- Swinging frame that carries three contact chambers on and off fixed blades in a 60 A busway switch. One per unit, 2,000 a year.
- Datum: pivot axis and mid-plane, contacts closed, seen from the cover. "Forward" is towards the cover.
- Pivots: two 8 mm pins, each with a 3.6 mm gap for the frame, 83.8 to 87.4 from mid-plane.
- Chambers: pitch 49.5, seats 38.5 forward, two M4 screws each, 25 apart and 77 up. Each needs 0.5 mm of sideways adjustment.
- Crank: 3 mm plate, 71 to 74 forward and 30 right. It pushes up at height 46 or down at 64, with up to 600 N.
- Stops: rails 18.5 behind the axis, clear from 46 to 89 up and to 53 below. Swing 18°, snapped by a spring.
- Right side: latch hooks a face 22 forward, 60 to 67 up; 26 N return spring hooks on 3.5 forward, 31 up.
- Dusty, 40 °C.

Chambers, crank and stops all act on this frame, so I cut it from one 3 mm sheet and fold it: two arms, a 26 mm high crossbar and a finger for the crank.

The blow at each stop flexes the crossbar. I estimate 2.5 mm, to be tested. Over the 171 mm between arms that is 6 x 210,000 x 3 x 2.5 / 171² = 323 MPa before any holes, too close to the yield of plain structural steel. The crank's 600 N, 32.5 mm from the crossbar, also twists the finger's root with 19.5 N m. I therefore use C45 hardened to 36 HRC, with 4.5 mm inside bends because it cracks more easily than mild steel. An 8 mm relief hole rounds the corner at the finger's root.

Heels 77 to 87 mm above the pivots and tails 42 to 49 below land flat on the rails, clear of the obstructions. The M4 screws get 5 mm holes, so each chamber can be centred before tightening. Zinc plating follows hardening.

CAD program (OpenSCAD, mm):

```openscad
// Bail. About its pivots, as it lies at ON. Heels and tails stop on the rails; the crank drives the finger; the latch takes a tooth.

$fn = 96;
eps = 0.01;

T = 1.5;  // case sheet
PLATE = 3;  // mechanism plate
WALL_X = 90.5;  // inside of the side walls
RAIL_Y = 50;
PITCH = 49.5;
POLES = [-PITCH, 0, PITCH];
SWITCH_Z = 272;
MOUTH_Y = 57;
CHAMBER_H = 51.5;
COLUMN_SCREW = 12.5;
PIVOT_Y = 70;
PIVOT_Z = 195;
SWING = 18;
BAIL_FOOT = [42, 49];  // from and to, below the pivots: at OFF the tails lie flat on the rails
ARM_X = 85.6;
ARM_W = 18;
CROSSBAR = [67, 93];
TOOTH = [22, 7];
FINGER_X = 30;
FINGER_Z = 55;
FINGER_W = 18;
FINGER_END = 78;
FINGER_R = 2.5;
SHOULDER_D = 8;
BAIL_EYE = [3.5, 31];
EYE_D = 5;

w = ARM_W / 2;
ledge = PIVOT_Y - RAIL_Y - T;
reach = SWITCH_Z - PIVOT_Z;
bar = MOUTH_Y + CHAMBER_H - PIVOT_Y + PLATE / 2;
low = CROSSBAR[0];
high = CROSSBAR[1];
tooth = TOOTH[0];
deep = TOOTH[1];
foot = [for (z = BAIL_FOOT) turned([-ledge, -z], SWING)];
r = 1.5 * PLATE;
root = 9 - FINGER_X;
edge = FINGER_Z - FINGER_W / 2;

function turned(p, a) = [p[0] * cos(a) - p[1] * sin(a), p[0] * sin(a) + p[1] * cos(a)];

// Section of plate along the outline of its child; r is the inside radius.
module bent(r) {
    difference() {
        offset(r = r + PLATE) offset(delta = -r - PLATE / 2) children();
        offset(r = r) offset(delta = -r - PLATE / 2) children();
    }
}

// Extrudes a profile of y and z along x.
module along_x(from, to) {
    translate([from, 0, 0]) rotate([90, 0, 90]) linear_extrude(to - from) children();
}

// A hole through the crossbar's plate.
module bar_hole(x, z, d) {
    translate([x, bar, z]) rotate([90, 0, 0]) cylinder(d = d, h = PLATE + 2, center = true);
}

module side() {
    difference() {
        union() {
            polygon([[-w, -w], foot[0], foot[1], [w, foot[1][1]], [w, low], [tooth, low],
                     [tooth, low - deep], [tooth + 3, low - deep], [tooth + 9, low],
                     [bar + PLATE, low], [bar + PLATE, high], [0, high],
                     [-ledge, reach + 10], [-ledge, reach], [-w, low]]);
            // fillet between arm and crossbar
            difference() {
                translate([w - eps, low - 2]) square(2 + eps);
                translate([w + 2, low - 2]) circle(2);
            }
        }
        circle(SHOULDER_D / 2 + 0.15);
        translate(BAIL_EYE) circle(d = EYE_D);
    }
}

module arms_and_crossbar() {
    intersection() {
        linear_extrude(2 * high + 2, center = true)
            bent(r) translate([-ARM_X, -2 * ledge - 10]) square([2 * ARM_X, bar + 2 * ledge + 10]);
        along_x(-WALL_X, WALL_X) side();
    }
}

module web() {
    translate([0, bar, 0]) rotate([90, 0, 0]) linear_extrude(PLATE, center = true)
        polygon([[root, edge], [root + 14, edge], [root + 44, low],
                 [root + 44, low + 1], [root, low + 1]]);
}

module finger() {
    intersection() {
        translate([0, 0, FINGER_Z]) linear_extrude(FINGER_W + 2, center = true)
            bent(r) translate([-FINGER_X, bar]) square(60);
        along_x(-FINGER_X - PLATE, root + 1) hull() {
            translate([bar - PLATE, edge]) square([PLATE, FINGER_W]);
            for (z = [edge + FINGER_R, edge + FINGER_W - FINGER_R])
                translate([FINGER_END - FINGER_R, z]) circle(FINGER_R);
        }
    }
}

difference() {
    union() {
        arms_and_crossbar();
        web();
        finger();
    }
    bar_hole(root + 2, low - 3.5, 8);  // a wide relief at the finger's root, where the crossbar flexes at each stop
    for (x = POLES, side = [-1, 1])
        bar_hole(x + side * COLUMN_SCREW, reach, 5);  // the chambers centre on their blades before the screws are tightened
}
```
